This rod links a magnet's armature to the shut-off disc of a gas valve. Distances are from the armature's outer face.

- Armature: 1.5 mm thick, 2.1 mm hole, countersunk at 90° to 3.7 mm on the far side. It must stay on the rod for good, with 0.1 to 0.2 mm of end play, and nothing may stand out of its far side.
- Guide: 3.2 mm bore, 7.5 mm long. With the disc fully out it starts at the armature's face; the rod slides 4.5 mm inwards from there. The disc's end is passed through it at assembly.
- Disc: swivels 5° each way about a point 16.8 mm out. Its socket is a 3 mm hole with a 118° bottom; its lip closes to 2.2 mm, 1.1 mm short of that point.
- Loads: 100 N push, 1.9 N pull.
- Damp gas, up to 150 °C.
- Quantity: 100,000 a year.

A swivel on a rod that must pass a 3.2 mm bore means a ball no larger than the rod. The shank is 3 mm and the ball 2.9 mm, in one piece of stainless steel 304, which needs no plating in damp gas.

Behind the ball a 2 mm neck gives the disc's lip room to tilt: with a 2.2 mm mouth, 1.1 mm from the centre, they meet at about 5°. The neck is also the smallest section that the push passes through, and 100 N puts 32 MPa on it. The 3 mm shank fills the guide at both ends of the stroke, but for 0.15 mm when it is fully out.

The other end steps down to 2 mm and leaves a shoulder that pushes on the armature. The tail is solid for 0.6 mm and hollow beyond, with a 0.35 mm wall. Only the hollow part flares, at 45° to 2.6 mm, so the root keeps its size. The flare leaves 0.15 mm of play and ends inside the countersink.

The model, in FreeCAD:

```python
"""Stem. Its origin is the middle of its shoulder, 0.15 mm out from the armature's outer face when the disc pulls; Z points to the disc."""

from math import radians, sin, tan
import FreeCAD as App
import Part
from FreeCAD import Vector

FLANGE_Z = 10
THREAD_Z = 16.5
ARMATURE_T = 1.5
COUNTERSINK_D = 3.7
GUIDE_Z = 20
STEM_D, NECK_D, NECK_L = 3, 2, 3.8  # the neck ends NECK_L from the middle of the ball
BALL_D = 2.9  # passes through the guide
TAIL_D, TAIL_L, TAIL_BORE_D, TAIL_SOLID = 2, 1.5, 1.3, 0.6  # only the hollow end flares; the solid root keeps its size and length
RIVET_D, RIVET_PLAY = 2.6, 0.15  # the armature can rock, and the flare stays below its face
LENGTH = 48  # from the seat of the magnet's mounting flange to the sealing face of the disc's rubber washer
DISC_T = 0.8
WASHER_T = 1.5
BALL_DEPTH = 2.4
STOP_Z = THREAD_Z + GUIDE_Z
DISC_Z = FLANGE_Z + LENGTH - WASHER_T - DISC_T
BALL_Z = DISC_Z - BALL_DEPTH
STEM_L = BALL_Z - STOP_Z - RIVET_PLAY  # from the shoulder to the middle of the ball


def stem_tail(riveted):
    """Radius and height round the stem's hollow tail, from the floor of its bore; it is flared at 45 degrees."""
    bore_r, tail_r, rivet_r = TAIL_BORE_D / 2, TAIL_D / 2, RIVET_D / 2
    bend = (COUNTERSINK_D - TAIL_D) / 2 - ARMATURE_T - RIVET_PLAY
    wall, rim = tail_r - bore_r, bend - (rivet_r - tail_r)
    lip = wall * sin(radians(45))
    flared = [(bore_r, bend - wall * tan(radians(22.5))), (rivet_r - lip, rim - lip), (rivet_r, rim), (tail_r, bend)]
    straight = [(bore_r, -TAIL_L), (tail_r, -TAIL_L)]
    return [(0, -TAIL_SOLID), (bore_r, -TAIL_SOLID), *(flared if riveted else straight), (tail_r, 0)]


riveted = True

neck = STEM_L - NECK_L
profile = [*stem_tail(riveted), (STEM_D / 2, 0), (STEM_D / 2, neck - (STEM_D - NECK_D) / 2), (NECK_D / 2, neck),
           (NECK_D / 2, STEM_L), (0, STEM_L)]
points = [Vector(r, 0, z) for r, z in profile]
stem = Part.Face(Part.makePolygon(points + points[:1])).revolve(Vector(0, 0, 0), Vector(0, 0, 1), 360)
stem = stem.fuse(Part.makeSphere(BALL_D / 2, Vector(0, 0, STEM_L))).removeSplitter()

result = stem
Part.show(result)
```
